Between a strain-wave gear's flexspline and the output flange of a powered elbow, we want one piece that passes the torque on and lets a strain-gauge bridge read it. Ten a year. It runs in grease.

Datum: the flange's seat, z toward the gear.
- **Flange:** a recess 51 mm across and 1.5 deep, hollow inside 37 mm. On a 44 mm circle it has six M3 threads, the first at 30 degrees, and two 3 mm dowels at 0 and 180. The screws have button heads, 1.65 mm high.
- **Flexspline:** its floor lies at z = 6.2, with a flat of 27 mm, an 11 mm bore, and six holes for M3 on a 19 mm circle, the first at 15 degrees.
- **Gauge foil:** four arms, on the face toward the flange. Its leads leave through the flange's middle.

The motor drives with up to 14 N m. The wearer can force it back with 28 N m.

Torque enters at a hub and leaves at a rim, with four spokes between them as the only path. That puts the strain where the gauges are.

Four arc slots, 4.5 mm wide on a radius of 16.25 mm, leave spokes 2.5 mm wide at the waist and 3.7 mm deep. At 28 N m each spoke passes 28,000 / (4 × 16.25) = 430 N, which is a mean of 47 MPa of shear at the waist. It also bends the spoke: 1.25 mm to either side of the waist, where the spoke is 3.26 mm wide, that makes 430 × 1.25 × 6 / (3.7 × 3.26²) = 82 MPa at its flanks. Quenched and tempered 42CrMo4 stays elastic far beyond both.

The slots end at 18.5 mm radius, exactly over the edge of the flange's hollow, so the spokes touch nothing. The rim lies flat in the recess and is centred there with 0.02 mm of play.

The hub stands 2.5 mm above the rim, so the screws' heads clear the flexspline. A short pilot centres the gear, and a 6 mm bore runs through the hub.

It is turned from bar, windows and holes are milled, and it is blackened.

The model, in CadQuery:

```python
"""Torque disc; the flange's seat lies at z = 4.3."""

import math
import cadquery as cq

LEAD = 0.5  # lead-in chamfer
CLEAR = {2: 2.4, 3: 3.4, 4: 4.5, 5: 5.5}
CUP_Z = 10.5
CUP_BOSS_D = 27
CUP_BORE = 11
CUP_PCD = 19
DISC_D, DISC_T, DISC_PCD, DISC_BORE, SPOKE_R, SPOKE_L, SPOKE_W = 51, 3.7, 44, 6, 16.25, 4.5, 2.5
DISC_Z = 4.3
DISC_PLAY = 0.02
DOWEL_D = 3
DOWEL_SLIP = 0.03


def sin(degrees):
    return math.sin(math.radians(degrees))


def cos(degrees):
    return math.cos(math.radians(degrees))


def polar(r, degrees):
    return r * cos(degrees), r * sin(degrees)


def circle_of(pcd, count, start=0):
    return [polar(pcd / 2, start + 360 * k / count) for k in range(count)]


DISC_TOP, DISC_R, PILOT_R = DISC_Z + DISC_T, (DISC_D - DISC_PLAY) / 2, CUP_BORE / 2 - 0.01
TORQUE_DISC = [(DISC_BORE / 2, DISC_Z), (DISC_R - 0.3, DISC_Z), (DISC_R, DISC_Z + 0.3), (DISC_R, DISC_TOP - LEAD),
               (DISC_R - LEAD, DISC_TOP), (CUP_BOSS_D / 2, DISC_TOP), (CUP_BOSS_D / 2, CUP_Z), (PILOT_R, CUP_Z), (PILOT_R, CUP_Z + 1.2),
               (PILOT_R - 0.3, CUP_Z + 1.5), (DISC_BORE / 2, CUP_Z + 1.5)]
CUP_HOLES = circle_of(CUP_PCD, 6, 15)  # the screws' tips pass between the arms of the gauge foil
DISC_HOLES, DISC_DOWELS = circle_of(DISC_PCD, 6, 30), circle_of(DISC_PCD, 2)


def disc_window():
    """Between the spoke on +x and the next."""
    start = math.degrees(math.asin((SPOKE_W + SPOKE_L) / 2 / SPOKE_R))
    end = 90 - start
    inner, outer = SPOKE_R - SPOKE_L / 2, SPOKE_R + SPOKE_L / 2
    return (
        cq.Workplane("XY")
        .moveTo(*polar(inner, start))
        .threePointArc(polar(inner, 45), polar(inner, end))
        .tangentArcPoint(polar(outer, end), relative=False)
        .threePointArc(polar(outer, 45), polar(outer, start))
        .tangentArcPoint(polar(inner, start), relative=False)
        .close()
        .extrude(CUP_Z)
    )


def make_torque_disc():
    """The flexspline drives the hub; four gauged spokes carry the torque to the rim."""
    window = disc_window()
    disc = cq.Workplane("XZ").polyline(TORQUE_DISC).close().revolve(360, (0, 0, 0), (0, 1, 0))
    for k in range(4):
        disc = disc.cut(window.rotate((0, 0, 0), (0, 0, 1), 90 * k))
    top = cq.Workplane("XY", origin=(0, 0, CUP_Z))
    for points, d in ((DISC_HOLES, CLEAR[3]), (DISC_DOWELS, DOWEL_D + DOWEL_SLIP), (CUP_HOLES, 3)):
        disc = disc.copyWorkplane(top).pushPoints(points).hole(d)
    return disc


result = make_torque_disc()
```
